Toy spider legs are moved by a bar that slides back and forth by 2.5 mm. This part turns a shaft's rotation into that stroke. Lengths are measured outward from the gearbox wall, in mm.

- Shaft: 2.0 across, standing out 6.0. From 1.7 outward it has a flat, 0.7 from its axis. The throw must stand square to the flat's normal, so that the same part, turned over, works opposite at the other end.
- Bar: an acetal yoke with parallel jaws 8.25 apart, beginning 0.5 from the wall. Its end wall is 6.6 from the gearbox.
- Endways, only this part and its twin at the other end hold the shaft, by running on the gearbox's acetal walls. They must not bind there.
- Push: up to 13 N when a leg is held; 132 rpm, greased.
- It must stay on without a screw.
- 200,000 a year.

Half the stroke is the throw: 1.25 mm. A disc 8 mm across leaves 0.25 mm of play in the yoke, and on its thin side still has 1.75 mm of material round the shaft. I mould it in nylon, which runs well on the acetal jaws. It lies wholly in one mould half, so no parting line crosses the running face.

The disc is 3.5 mm thick. A 4.4 mm hub carries the bore on to the shaft's end, which makes the seat 5.8 mm long. The bore is 1.95 mm for a press fit. Its inner 1.5 mm is round and the rest has the flat, so the shaft's shoulder stops the part 0.2 mm off the wall. With its twin that gives the shaft 0.4 mm of end float: the inner face can touch the wall and run on it, greased, but the two don't pinch the gearbox.

Torque is 13 × 1.25 = 16 N mm. Along 4.3 mm of flat this gives about 22 MPa at the edge, which nylon bears. The thick side is cored, and the gate lies in a small well, clear of the wall.

The part in build123d (millimetres):

```python
"""Eccentric. z = 0 is the disc's inner face, 0.2 outward from the gearbox wall, and z points outward along the shaft's axis.

CASE_HALF, ECCENTRIC_X and FLAT_X count from the gearbox's middle.
"""

import math
from build123d import *

DRAFT = 0.75
LEAD_IN = 0.4  # chamfer at the mouth of a bore
GATE_WELL_D, GATE_WELL = 2, 0.5  # on a running face the gate's stub lies in a well
ECCENTRIC_GATE = (1.8, 2.1)
THROW = 1.25
ECCENTRIC_D = 8
PRESSED = 1.95
CASE_HALF = 19
CRANK_SHAFT_L = 50
ECCENTRIC_X, ECCENTRIC_T = CASE_HALF + 0.2, 3.5
FLAT_AT, FLAT_X = 0.7, ECCENTRIC_X + 1.5  # flats on the crank's ends set the eccentrics opposite, and their shoulders stop them
UP = (Align.CENTER, Align.CENTER, Align.MIN)


def pins(d, root, tip, places=((0, 0),), draft=DRAFT, plane=Plane.XY):
    """Drafted rounds, d across at the tip: bosses, or the pins that form holes."""
    way = math.copysign(1, tip - root)
    wide = d / 2 + abs(tip - root) * math.tan(math.radians(draft))
    seats = [Plane(plane.from_local_coords((x, y, root)), x_dir=plane.x_dir, z_dir=plane.z_dir * way) for x, y in places]
    return [Solid.make_cone(wide, d / 2, abs(tip - root), seat) if draft else Solid.make_cylinder(wide, abs(tip - root), seat) for seat in seats]


def mouths(d, z, way, places=((0, 0),), size=LEAD_IN):
    """Lead-in cones for bores of d, which run from z toward way."""
    return pins(d - 0.2, z - 0.1 * way, z + (size + 0.1) * way, places, 45)


with BuildPart() as eccentric:
    with Locations((THROW, 0)):
        Cylinder(ECCENTRIC_D / 2, ECCENTRIC_T, align=UP)
    add(pins(4.4, ECCENTRIC_T, CRANK_SHAFT_L / 2 - ECCENTRIC_X))
    Hole(PRESSED / 2)
    with BuildSketch(Plane.XY.offset(FLAT_X - ECCENTRIC_X)):  # the bore's flat
        with Locations((0, FLAT_AT)):
            Rectangle(1.6, 0.4, align=(Align.CENTER, Align.MIN))
    extrude(amount=CRANK_SHAFT_L / 2 - FLAT_X)
    add(mouths(PRESSED, 0, 1, size=0.3), mode=Mode.SUBTRACT)
    add(pins(1.6, ECCENTRIC_T, 1.2, [(THROW + 2.1, 0)]) + pins(GATE_WELL_D, 0, GATE_WELL, [ECCENTRIC_GATE]), mode=Mode.SUBTRACT)

result = eccentric.part
```
